One sliding rod works both left legs of a toy lizard from its wheel. Datum: the wheel's axis; x outboard from the toy's centreline, z from the floor.

- Crank pin: 2.5 mm, circling at 3 mm radius about z 14, 188 rpm, from the wheel's face at x 17.5 out to x 21. The rod is dropped over it blind, wherever it stands.
- Leg pins, 2.5 mm, from above down to z 5.9: front at x 18, 84 mm ahead; hind at x 4, 30 mm behind. Each moves 0.4 mm sideways as its leg swings.
- Track: rail at z 5.7, walls at x 17.85 and 21.15. Ribs overhead at z 12.2, 54 mm ahead, and at z 23.6 over the axis.
- End stops on the outer wall face each other 9.6 mm apart, centred 34.5 mm ahead.
- The wheel, 28 mm across, stands at x 12.7 to 17.5, and the track's inner wall ends ahead of it.
- An 8 mm hub stands at x 16, 30 mm behind. The legs lie overhead from 73 mm ahead forward and from 19 mm behind rearward: stay below z 8.1 there.

A held leg loads the rod with 25 N. Quantity: 100,000 a year.

The rod slides, takes knocks and has three slots, so it is moulded in PA6, which is tough and runs well on other plastics. It is the grade with 30% glass, for strength against a held leg.

The main bar is 3 mm wide and 6.3 mm high, with 0.15 mm of play to each wall and 0.2 mm under the ribs. Over the axis it rises into a yoke. The slot's mouth is 8.8 mm wide, while the crank pin covers 2 x (3 + 1.25) = 8.5 mm, so the rod drops on in any position. The slot cuts the bar, so the pull goes round through 4.8 mm of material above it, which draft has thinned to 2.68 mm. This lies 14.3 mm above the leg pins' hold, so bending and pull together make about 37 MPa.

Behind the wheel an elbow turns inward ahead of the hub, 5.8 mm deep and 1.8 mm thick. A 25 N load on the hind pin, 15.5 mm from the bar's middle, bends the bar sideways just ahead of the elbow, at about 45 MPa with draft and the direct pull counted. Some of that bending can reach the yoke too, so a held leg must be tested.

Plain PA6 that has taken up moisture yields at about 45 MPa, which would leave the rod no margin against a held leg. With 30% glass it bears about 100 MPa when moist, 2.2 times the stress at the elbow. If all the sideways bending reached the yoke, it would add about 67 MPa to the 37 MPa there. That makes 104 MPa and leaves no margin, so the yoke depends on the test. The mould is cut for this grade's smaller shrinkage. The test must also show how the glass wears the track and the three pins, above all the crank pin, which rubs in its slot under the whole load.

The leg slots are 2.7 by 3.5 mm, long across the rod for the pins' sideways motion. A 3 mm lug between the stops leaves 3.3 mm of travel each way.

The part in build123d (millimetres):

```python
"""Left rod, of PA6 with 30% glass. Slides fore and aft under two ribs of the back. Its yoke drops over the wheel's crank pin by a funnel, and the pins of both legs run in its slots.
X and Z are as in the brief; Y runs to the rear, and the wheel's axis lies at y 166."""

from build123d import *

ADD, CUT = Mode.ADD, Mode.SUBTRACT
SIDES = (1, -1)  # left, right
DRAFT = 0.6
LEAD_IN = 0.3
SHOULDER, HIP, LEVER = (6, 82), (16, 196), 12  # the shoulder's lever points out, the hip's in
WHEEL_D = 28
CRANK_R = 3
ROD_X, ROD_Z, ROD_SLOT, ROD_STOP_Y = (18, 21), (5.7, 7.5), 2.7, 131.5
ROD_TOP = 12
YOKE_TOP = 23.4
AXLE = (166, WHEEL_D / 2)


def block(xs, ys, z0, z1, mode=ADD, draft=DRAFT, r=0, on=Plane.XY):
    """A rib, pad or pocket that has its full size at z0 and narrows toward z1; r rounds its corners."""
    with BuildSketch(on.offset(z0)) as plan:
        with Locations((sum(xs) / 2, sum(ys) / 2)):
            size = abs(xs[1] - xs[0]), abs(ys[1] - ys[0])
            RectangleRounded(*size, r) if r else Rectangle(*size)
    extrude(plan.sketch, amount=z1 - z0, taper=draft, mode=mode)


def about(middle, size):
    return middle - size / 2, middle + size / 2


def side_view(points, xs, mode=ADD):
    """Extrudes an outline (y, z) from one x to the other."""
    with BuildSketch(Plane.YZ.offset(xs[0])) as outline:
        with BuildLine():
            Polyline(*points, close=True)
        make_face()
    extrude(outline.sketch, xs[1] - xs[0], dir=(1, 0, 0), mode=mode)


ELBOW_Y = AXLE[0] + 16.6
YOKE_SLOT = [(AXLE[0] + y, z) for way in SIDES for y, z in [(way * 4.4, ROD_Z[0] - 0.01), (way * (ROD_SLOT / 2 + 0.05), AXLE[1] - CRANK_R - 0.6),
                                                          (way * (ROD_SLOT / 2 - 0.03), AXLE[1] + CRANK_R + 0.8), (way * 0.6, AXLE[1] + CRANK_R + 1.6)][::way]]
side = 1

inner, outer = ROD_X
front, rear, heel = SHOULDER[0] + LEVER, HIP[0] - LEVER, ELBOW_Y + 5.8
with BuildPart() as rod:
    block((side * inner, side * outer), (SHOULDER[1], ELBOW_Y + 3), ROD_Z[0], YOKE_TOP)
    side_view([(SHOULDER[1] - 1, ROD_Z[0]), (SHOULDER[1] - 1, ROD_Z[1]), (SHOULDER[1] + 11, ROD_Z[1]), (SHOULDER[1] + 14, ROD_TOP), (AXLE[0] - 11, ROD_TOP),
               (AXLE[0] - 5, YOKE_TOP), (AXLE[0] + 5, YOKE_TOP), (AXLE[0] + 11, ROD_TOP), (ELBOW_Y - 1.5, ROD_TOP), (ELBOW_Y + 2.4, ROD_Z[1]),
               (ELBOW_Y + 2.4, ROD_Z[0])], about(side * inner, 10), Mode.INTERSECT)
    side_view(YOKE_SLOT, about(side * inner, 10), CUT)
    with BuildSketch(Plane.XY.offset(ROD_Z[0])):
        with BuildLine():
            Polyline(*((side * x, y) for x, y in [
                (inner, ELBOW_Y - 1.5), (outer, ELBOW_Y - 1.5), (outer, heel - 2), (outer - 2, heel), (rear + 7, heel), (rear + 5, heel + 2), (rear + 3, HIP[1]),
                (rear - 0.5, HIP[1]), (rear - 0.5, ELBOW_Y + 4), (rear + 3.5, ELBOW_Y), (inner - 1, ELBOW_Y)]), close=True)
        make_face()
        with Locations((side * outer, ROD_STOP_Y)):
            Rectangle(3, 3)
        with Locations(*(eyes := [(side * (front - 0.15), SHOULDER[1]), (side * (rear + 0.15), HIP[1])])):
            RectangleRounded(6.3, ROD_SLOT + 2.6, 1.5)
    extrude(amount=ROD_Z[1] - ROD_Z[0])
    side_view([(heel + 0.2, ROD_Z[1] - 0.7), (heel + 0.2, ROD_Z[1] + 0.1), (heel - 1.4, ROD_Z[1] + 0.1)], (side * (rear + 7), side * (outer + 1)), CUT)  # a ramp under the thigh
    for x, y in eyes:
        block(about(x, ROD_SLOT + 0.8), about(y, ROD_SLOT), *ROD_Z, CUT, draft=0, r=ROD_SLOT / 2 - 0.05)
        block(about(x, ROD_SLOT + 0.8), about(y, ROD_SLOT), ROD_Z[1] - LEAD_IN, ROD_Z[1], CUT, draft=-45, r=ROD_SLOT / 2 - 0.05)

result = rod.part
```
